- The visible face of a narrow drawer in a white bathroom cabinet, set flush inside its opening.
- Datum: centre of the opening, which is 309 mm wide and 158 mm high.
- Behind: the drawer box's 15 mm front wall. It has 8 mm holes at 99.5 mm left and right, 8 mm below and 24 mm above centre, for 4 × 30 mm washer-head screws.
- Handle: two M4 screws, 128 mm apart on the centre line, come through from inside the box.
- The gap must stay under 4 mm all round, and the front must not bind when moisture in the wood changes by 4%.
- Pulled by hand with 25 kg in the drawer.
- Steam, wet hands.
- Four per cabinet: 2,400 a year.

An inset front shows every error, so the gap comes first. I make it 305 × 154 mm, which leaves 2 mm all round. With the grain running across the drawer, the height moves about 154 × 0.0035 × 4 = 2.2 mm. That is 1.1 mm at each edge, so the gap stays between about 1 and 3 mm.

The screws have 2 mm of play each way in the box's 8 mm holes, so the front is centred in its real opening and then tightened. They enter 15 mm. At 18 mm thick the front takes 15 mm pilot holes and keeps 3 mm of wood over them. The handle's holes are 4.5 mm and go right through.

Maple holds the screws and takes paint well. The router cuts the outline and rounds the outer edges to 1.5 mm, because paint thins on a sharp corner.

CAD program (FreeCAD, mm):

```python
"""Drawer front."""

import FreeCAD as App
import Part
from FreeCAD import Vector

CASE_W = 1216
LEG = 50
STILE = 15
MID_BAY, BAY_H = 468, 158
SPAN_X = CASE_W - 2 * LEG
SIDE_BAY = (SPAN_X - MID_BAY) / 2 - STILE
FRONT_T, FRONT_R, GAP = 18, 1.5, 2
FRONT_SCREW_IN, FRONT_SCREW_ROWS = 55, (-8, 24)  # from the bay's wall and the front's middle
PULL_PITCH = 128
BOTH = (-1, 1)


def front_screws(bay, inset=FRONT_SCREW_IN):
    return [(s * (bay / 2 - inset), y) for s in BOTH for y in FRONT_SCREW_ROWS]


bay = SIDE_BAY
inset = FRONT_SCREW_IN

pull_holes = [
    Part.makeCylinder(4.5 / 2, FRONT_T, Vector(s * PULL_PITCH / 2, 0, 0))
    for s in BOTH
]
screw_holes = [
    Part.makeCylinder(2.8 / 2, 15, Vector(x, y, 0))
    for x, y in front_screws(bay, inset)
]

width, height = bay - 2 * GAP, BAY_H - 2 * GAP
front = Part.makeBox(width, height, FRONT_T, Vector(-width / 2, -height / 2, 0))
top_edges = [e for e in front.Edges if e.BoundBox.ZMin > FRONT_T - 0.01]
front = front.makeFillet(FRONT_R, top_edges)

result = front.cut(pull_holes + screw_holes)
Part.show(result)
```
